This part closes the output side of an exoskeleton's joint drive and carries the next limb link, with 110 N m at peak; 240 a year, wiped with disinfectant. Taking the link's face as zero, the link has a 24 mm pilot bore, six M5 clearance holes on a 66 circle from 30° and two 4.1 dowel holes on a 52 circle at 90° and 270°; inward, a bearing ring (70 to 83.7 across) begins at 7 and must be clamped, while the hub inside it begins at 7.2 with six M4 threads from 0° and two 4.1 dowel holes on the 52 circle and a central bore of 17, free up to 9. A fixed retainer's bore of 79.5 surrounds it from 2.3 to 6.5, where dirt must be kept out, and a 5 mm rod on the axis, drawn in by an M3 screw from the link's side, carries the angle sensor's magnet and must end at 0.5.

I turn it from 7075-T6 bar, because pilots, seal groove and bearing face must run true to each other; the holes follow on the mill.

It is a disc of 79 by 7. Its rim bears on the bearing ring and stands 0.2 off the hub, so six M4 screws clamp the ring. Their heads lie in 4.3 deep counterbores, clear of the link. A spigot of 23.96 centres the link, and one of 16.96 enters the hub.

The link's M5 threads run through the full 7. Two dowels pressed into the disc reach into both link and hub: if friction fails they carry 110 N m / 52 mm = 2.1 kN each.

A groove of 77 takes an O-ring of 1.5 cord. The gap to the retainer is 1.25, which squeezes it by 17 %.

The rod's hole ends in a floor, which only the M3 screw's hole pierces; this floor sets the magnet's distance from the sensor.

The model, in CadQuery:

```python
"""Output flange. Z runs inward, from the link into the drive; the link's face, the brief's zero, lies at z = 10."""

import math
import cadquery as cq

CLEAR = {3: 3.4, 4: 4.5, 5: 5.5, 6: 6.6, 8: 9}
LEAD_IN = 0.5
LINK_FACE = 10
HOUSING_Z = 17
SPIGOT_D = 24
SEAL_D = 77
SEAL_Z = 14
ROD_D = 5
ROD_Z = 10.5
FLANGE_TOP = 18.5
DOWELS = [(0, -26), (0, 26)]


def ring(diameter, count, start=0.0):
    """The points of a bolt circle."""
    return [(diameter / 2 * math.cos(a), diameter / 2 * math.sin(a)) for a in (math.radians(start + 360 * k / count) for k in range(count))]


FLANGE_SCREWS = ring(52, 6)
LINK_SCREWS = ring(66, 6, 30)
FLANGE_PROFILE = [(CLEAR[3] / 2, 7), (SPIGOT_D / 2 - 0.52, 7), (SPIGOT_D / 2 - 0.02, 7.5), (SPIGOT_D / 2 - 0.02, LINK_FACE), (39, LINK_FACE), (39.5, LINK_FACE + LEAD_IN), (39.5, SEAL_Z - 1), (SEAL_D / 2, SEAL_Z - 1), (SEAL_D / 2, SEAL_Z + 1),
                  (39.5, SEAL_Z + 1), (39.5, HOUSING_Z - LEAD_IN), (39, HOUSING_Z), (8.48, HOUSING_Z), (8.48, FLANGE_TOP - 0.3), (8.18, FLANGE_TOP), (CLEAR[3] / 2, FLANGE_TOP)]


def boss(d, z0, z1, points=((0, 0),)):
    return cq.Workplane("XY", origin=(0, 0, z0)).pushPoints(points).circle(d / 2).extrude(z1 - z0)


flange = (
    cq.Workplane("XZ")
    .polyline(FLANGE_PROFILE)
    .close()
    .revolve(360, (0, 0, 0), (0, 1, 0))
    .cut(boss(CLEAR[4], LINK_FACE, HOUSING_Z, FLANGE_SCREWS))
    .cut(boss(8, LINK_FACE, LINK_FACE + 4.3, FLANGE_SCREWS))
    .cut(boss(5, LINK_FACE, HOUSING_Z, LINK_SCREWS))
    .cut(boss(4, LINK_FACE, HOUSING_Z, DOWELS))
    .cut(boss(ROD_D, ROD_Z, FLANGE_TOP))  # its floor sets the magnet's gap
)

result = flange
```
